A vacuum drying oven is emptied through a solenoid valve behind its chamber. This part leads from the chamber's back plate to that valve and carries it.

1. Back plate: 304 stainless, 5 mm thick, with a hole of 18.2 mm. Nothing may stand out inside, where the plate is wiped.
2. Valve: G1/2 parallel socket, 15 mm deep, sealed on its end face by a flat copper ring of 21 x 26 x 1.5 mm. Its orifice is 13 mm; the passage must not be narrower.
3. The plate's outside is covered by 45 mm of mineral wool, with a 46 mm hole round this part. The valve must stand clear of the wool.
4. The valve weighs about 0.7 kg. The pump's flange and hose hang on it.
5. Down to 200 Pa and up to 180 °C, with water and solvent vapour. The joint at the plate is never undone.

Needed: 1,000 a year.

A joint that is never undone and must hold vacuum is best welded, so the nipple is 304 like the plate. It is round throughout and is turned from bar, then passivated once it is welded.

An 18 mm spigot centres it in the 18.2 mm hole. The spigot is 5 mm long, as thick as the plate, and ends flush inside. The 30 mm body rests on the plate's outside, where the weld runs.

The body is 48 mm long. With the copper ring, the valve starts 49.5 mm from the plate, 4.5 mm beyond the wool. The same 30 mm diameter gives the 26 mm ring a full seat.

The G1/2 thread enters the valve by 11 mm of its 15, so the ring is clamped before the thread bottoms. A relief at the shoulder lets the valve screw right up. The 14 mm bore is wider than the valve's orifice and leaves about 2 mm of wall at spigot and relief. There are no spanner flats, since the valve is turned and the nipple is fixed.

The part in CadQuery (millimetres):

```python
"""Pump nipple."""

import cadquery as cq

ROOM_T = 5
G12 = (20.96, 1.814)
NIPPLE_L = 48
PUMP_PORT = (G12, 11, 14, 60)
SEAL_T = 1.5
KF_NECK = 30


def turned(*points):
    """The solid inside an outline of (diameter, z) points that begins and ends on the axis."""
    outline = [(0, points[0][1]), *[(d / 2, z) for d, z in points], (0, points[-1][1])]
    return cq.Workplane("XZ").polyline(outline).close().revolve(360, (0, 0), (0, 1))


def thread(d, pitch, tip, shoulder):
    """Outline of a male thread from its chamfered tip, through its relief, to the shoulder."""
    way, root, relief = (1 if shoulder > tip else -1), d - 1.5 * pitch, max(1.5, round(3 * pitch) / 2)
    return [(root, tip), (d, tip + way * 0.75 * pitch), (d, shoulder - way * relief), (root, shoulder - way * relief), (root, shoulder)]


port = PUMP_PORT
outside = KF_NECK

(d, pitch), length, bore, _ = port
result = (
    turned(
        *thread(d, pitch, NIPPLE_L + SEAL_T + length, NIPPLE_L),
        (outside, NIPPLE_L),
        (outside, 0),
        (bore + 4, 0),
        (bore + 4, -ROOM_T),
    )
    .faces("<Z")
    .workplane(origin=(0, 0, -ROOM_T))
    .hole(bore)
)
```
